- Hangs a spray nozzle below a drone's motor and brings it the liquid.
- Datum: the mouth of the plastic holder above, 405 mm over the ground when the drone stands.
- Holder: a 16.1 mm bore, 20 mm deep, with the liquid entering above its end. The joint is glued.
- Nozzle: a bought body with an M16 × 1 internal thread, 14 mm deep. A 4 mm lock ring on the same thread fixes its direction. The spray leaves 72 mm below the end of this part.
- The spray must leave 190 to 250 mm above the ground.
- Pressure up to 3.5 bar; pesticide inside and out; knocks from crops and hands.
- 8,000 a year.

Holder and nozzle both call for 16 mm outside, so one plain tube can be the pipe, the bracket and the thread. Sawn to 135.5 mm, it fills the 20 mm socket and hangs 115.5 mm below it. That puts the spray about 218 mm above the ground, inside the asked band.

Pressure doesn't set the wall: 0.35 MPa × 6.5 / 1.5 is only 1.5 MPa. The thread does. M16 × 1 cuts about 0.6 mm deep, so a 1.5 mm wall keeps 0.9 mm under it, where a 1 mm wall would keep only 0.4 mm.

The thread runs 20 mm up from the lower end: 14 mm for the nozzle, 4 mm for the lock ring and two spare turns. The tube is 6061-T6, anodised against the spray. After sawing, threading is the only shaping step.

The model, in build123d:

```python
"""Nozzle rod. It stands on z = 0, its lower, threaded end, with z up; the holder's mouth is at z = 115.5.
ROD_TOP and ROD_END are heights from the axis of the drone's arm, 94.5 mm above that mouth; only their difference counts here."""

import math
from functools import cache
from build123d import *

def tan(degrees):
    return math.tan(math.radians(degrees))


ROD_D = 16
ROD_WALL = 1.5
ROD_TOP = -74.5
ROD_END = -210


def outline(points, plane=Plane.XY, radius=0):
    """A polygon on a plane, facing along its normal, with rounded corners."""
    turning = sum(a[0] * b[1] - b[0] * a[1] for a, b in zip(points, [*points[1:], points[0]]))
    face = Face(Wire.make_polygon([(x, y, 0) for x, y in (points if turning > 0 else points[::-1])]))
    return plane * (face.fillet_2d(radius, face.vertices()) if radius else face)


def upright(profile):
    """A section of (radius, z), to be turned about Z."""
    return outline(profile, Plane.XZ)


def facing(point, way, x_dir=None):
    """A place whose z points along way."""
    return Plane(point, x_dir=x_dir, z_dir=way).location


def drill_body(hole):
    r = hole.d / 2
    thread = [(hole.tap / 2, -1), (hole.tap / 2, hole.tap_depth), (r, hole.tap_depth)] if hole.tap else [(r, -1)]
    if hole.lead_in:
        thread = [(r + hole.lead_in, -1), (r + hole.lead_in, 0), (r, hole.lead_in)]
    return facing(hole.at, hole.along) * Solid.revolve(upright([(0, -1), *thread, (r, hole.depth), (0, hole.depth + r / tan(59))]), 360, Axis.Z)


def drilled(blank, holes):
    with BuildPart() as part:
        add(blank)
        if holes:
            add([drill_body(hole) for hole in holes], mode=Mode.SUBTRACT)
    return part.part


def tube(d, wall, length, holes=(), lead_in=0):
    with BuildPart() as part:
        with BuildSketch():
            Circle(d / 2)
            Circle(d / 2 - wall, mode=Mode.SUBTRACT)
        extrude(amount=length)
        if lead_in:
            chamfer(part.edges().filter_by(GeomType.CIRCLE).group_by(SortBy.RADIUS)[-1], lead_in)
    return drilled(part.part, holes)


@cache
def make_nozzle_rod():
    return tube(ROD_D, ROD_WALL, ROD_TOP - ROD_END)


result = make_nozzle_rod()
```
